- A smooth cover for the drive at each hip of a walking robot that people stand close to.
- 200 a year. Tools may only open and shut.
- Datum: the drive's mounting face and axis. The drive is 114 mm in diameter and reaches 83.4 mm back from the face.
- Fixing: two M3 threads, 35 mm either side of the axis, in a face 71.5 mm back.
- Cables loop over the drive's rear end and need 9 mm there.
- A bracket comes in from one side, in line with the two threads. It has a round nose 60 mm wide that reaches 65 mm back, and widens to about 95 mm at the mounting face.
- Knocks from hands and furniture; dry rooms.

A plain barrel suits a tool that only opens and shuts, so I mould it in ABS with 2.4 mm walls. It is 130 mm across at the rim and tapers by 1° a side towards the closed end. That leaves about 4 mm or more round the drive. Inside, the end wall stands 10 mm behind the drive, which clears the cable loop. The outer edge there has a 20 mm round, so that nothing sharp meets a hand.

Two hollow posts run from the end wall to the threaded face. Their screws go down 6.5 mm wells from outside, and the hood comes off without touching the drive.

The bracket needs a notch, open at the rim so that the mould needs no side core. It is 68 mm deep, 3 mm more than the bracket's nose. It is 60 mm wide at the bottom and opens to 96 mm at the mounting face. Its leaning sides let the mould's halves shut at an angle.

CAD program (build123d, mm):

```python
"""Hip hood."""

import math
from collections import namedtuple
from functools import cache
from itertools import accumulate
from build123d import *

HIP_X, LEG_X = 100, 118  # hip roll and yaw axes; middle of the leg
ROLL_Z = 890
PITCH_Z = 780
CLEAR = {2.5: 2.9, 3: 3.4, 4: 4.5, 5: 5.5, 6: 6.6, 8: 9, 10: 11, 12: 13}
Ring = namedtuple("Ring", "bore od width pitch roller grams")  # crossed roller bearing
Motor = namedtuple("Motor", "od stack length gap_d bore rim torque peak rpm grams")  # frameless motor
Face_ = namedtuple("Face_", "pilot pcd screw count plate")  # a bolted face, and the plate that goes on it
Drive = namedtuple("Drive", "name od mount out flange_d ring gear_w ratio gear_grams motor tie_l out_l dowel")
LARGE = Drive("Large", 114, Face_(78, 107, 4, 6, 8), Face_(14, 48, 5, 6, 10), 65, Ring(60, 90, 13, 74.2, 4.9, (173, 127)), 19, 35, (310, 600, 17),
              Motor(100, 15, 27, 75, 62, 2.5, 2.4, 6.7, 2100, (255, 255, 177)), 50, 30, (6, 28))
LIP = 2
SPIGOT = 1.5
BOARD_T = 1.6
CAP_WALL = 1.4
CAP_ROOM = 5.4
HOOD_SCREW_R = 35  # a large drive's spare holes, for the cover over it
WALL = 2.4
DRAFT = 1
POST_D = 9.5
POST_BORE = 6.5
POST_FLOOR = 3
Seat = namedtuple("Seat", "origin out dowel")
YAW_SEAT = Seat((0, 0, -29), (0, 0, -1), (1, 0, 0))
YAW_OUTPUT = YAW_SEAT._replace(origin=(HIP_X - LEG_X, 0, ROLL_Z - PITCH_Z + YAW_SEAT.origin[2]))  # the same face, from the hip pitch centre
PITCH_SEAT = Seat((17, 0, 0), (1, 0, 0), (0, 1, 0))
HOOD_R, HOOD_ROUND = 65, 20
YAW_WING = 46
YAW_NOSE = 30
X, Y, Z = Vector(1, 0, 0), Vector(0, 1, 0), Vector(0, 0, 1)


def outline(*corners):
    """A face whose edge runs anticlockwise round circles (u, v, r); r = 0 is a sharp corner and r < 0 a hollow one."""
    if len(corners) == 1:
        return Face(Wire.make_circle(corners[0][2], Plane(corners[0][:2])))
    normals = [math.atan2(b[1] - a[1], b[0] - a[0]) - math.acos((a[2] - b[2]) / math.dist(a[:2], b[:2])) for a, b in zip(corners, corners[1:] + corners[:1])]
    on = lambda c, t: Vector(c[0] + c[2] * math.cos(t), c[1] + c[2] * math.sin(t))
    edges = []
    for k, c in enumerate(corners):
        come, go = normals[k - 1], normals[k]
        sweep_ = math.copysign(1, c[2]) * ((math.copysign(1, c[2]) * (go - come)) % math.tau)
        if c[2] and 1e-6 < abs(sweep_) < math.tau - 1e-6:
            edges.append(Edge.make_three_point_arc(on(c, come), on(c, come + sweep_ / 2), on(c, go)))
        edges.append(Edge.make_line(on(c, go), on(corners[(k + 1) % len(corners)], go)))
    return Face(Wire(edges))


def both_sides(*corners):
    """Corners of the right half, from the bottom up, followed by their mirror images."""
    return (*corners, *((-u, v, r) for u, v, r in corners[::-1] if u))


def slab(axis, start, end, *corners, mode=Mode.ADD):
    """Extrudes an outline along x (drawn in y, z), y (in x, z) or z (in x, y) from start to end."""
    plane, way = {"x": (Plane.YZ.offset(start), X), "y": (Plane.XZ.offset(-start), Y), "z": (Plane.XY.offset(start), Z)}[axis]
    extrude(plane * outline(*corners), amount=end - start, dir=way, mode=mode)


def turned(*corners, mode=Mode.ADD):
    """Revolves a closed profile (diameter, z) or (diameter, z, chamfer) about z."""
    flat, points = [Vector(c[0] / 2, 0, c[1]) for c in corners], []
    for k, c in enumerate(corners):
        points += [flat[k] + (flat[j] - flat[k]).normalized() * c[2] for j in (k - 1, (k + 1) % len(flat))] if len(c) > 2 else [flat[k]]
    revolve(Face(Wire.make_polygon(points)), Axis.Z, mode=mode)


def bore(places, *steps):
    """Stepped holes (diameter, depth), each from the face at its place, whose z points out of the metal."""
    profile = [(0, 0), *(p for k, (d, depth) in enumerate(steps) for p in ((d / 2, -steps[k - 1][1] if k else 0), (d / 2, -depth))), (0, -steps[-1][1])]
    tool = Solid.revolve(Face(Wire.make_polygon([(r, 0, z) for r, z in profile])), 360, Axis.Z)
    add([tool.moved(place) for place in places], mode=Mode.SUBTRACT)


Levels = namedtuple("Levels", "bearing gear web stack_top stack_end spigot end flange rim board cap")


@cache
def levels(d):
    """The drive's faces, from the output bearing's back to the cap."""
    over = (d.motor.length - d.motor.stack) / 2 + 1
    return Levels(*(-z for z in accumulate((LIP + d.ring.width, d.gear_w, 4.5, over, d.motor.stack, over, SPIGOT, 2.5, 3.5, BOARD_T, CAP_ROOM + CAP_WALL))))


def hood_screws():
    return [Pos(0, s * HOOD_SCREW_R, levels(LARGE).flange) * Rot(180, 0, 0) for s in (1, -1)]


FAR = 400


def through(axis, *corners, start=-FAR, end=FAR, keep=False):
    slab(axis, start, end, *corners, mode=Mode.INTERSECT if keep else Mode.SUBTRACT)


def tapers(places, d, start=0):
    return [Solid.make_cone(d / 2, d / 2 + 150 * math.tan(math.radians(DRAFT)), 150, Plane(p * Pos(0, 0, start))) for p in places]


def wells(places, d=POST_BORE):
    """The holes that the screws go down, from outside."""
    add(tapers(places, d, POST_FLOOR), mode=Mode.SUBTRACT)


def posts(inside, places, d=POST_D, well=POST_BORE):
    """Hollow posts from a frame's face out into the wall, whose middle is inside."""
    add([piece for post in tapers(places, d) for piece in post.intersect(inside).solids()])
    wells(places, well)
    bore([p * Pos(0, 0, POST_FLOOR) for p in places], (CLEAR[3], POST_FLOOR))


HOOD_END, HOOD_RIM = levels(LARGE).cap - 10 - WALL, -0.5
HIP_NOTCH = ("y", YAW_NOSE, YAW_WING + 2, PITCH_SEAT.origin[0] - YAW_OUTPUT.origin[0] + YAW_NOSE + 3, 12)  # the yaw bracket passes here


@cache
def hood_body(wall=0.0):
    with BuildPart() as body:
        turned((0, wall), (2 * (HOOD_R - wall), wall), (2 * (HOOD_R - wall + HOOD_END * math.tan(math.radians(DRAFT))), HOOD_END + wall), (0, HOOD_END + wall))
        fillet(body.faces().sort_by(Axis.Z)[0].edges(), HOOD_ROUND - wall)
    return body.part


def hood_notch(axis, half, mouth, depth, r):
    through(axis, *both_sides((half - r, r - depth, r), (mouth, 0, 0)), start=36)


def hood(notch):
    """The black barrel over a large drive, in the drive's coordinates, with a notch in its rim."""
    with BuildPart() as barrel:
        add(hood_body())
        add(hood_body(WALL), mode=Mode.SUBTRACT)
        through("z", (0, 0, FAR), start=HOOD_RIM)
        posts(hood_body(WALL / 2), hood_screws())
        hood_notch(*notch)
    return barrel.part


@cache
def make_hip_hood():
    return hood(HIP_NOTCH)


result = make_hip_hood()
```
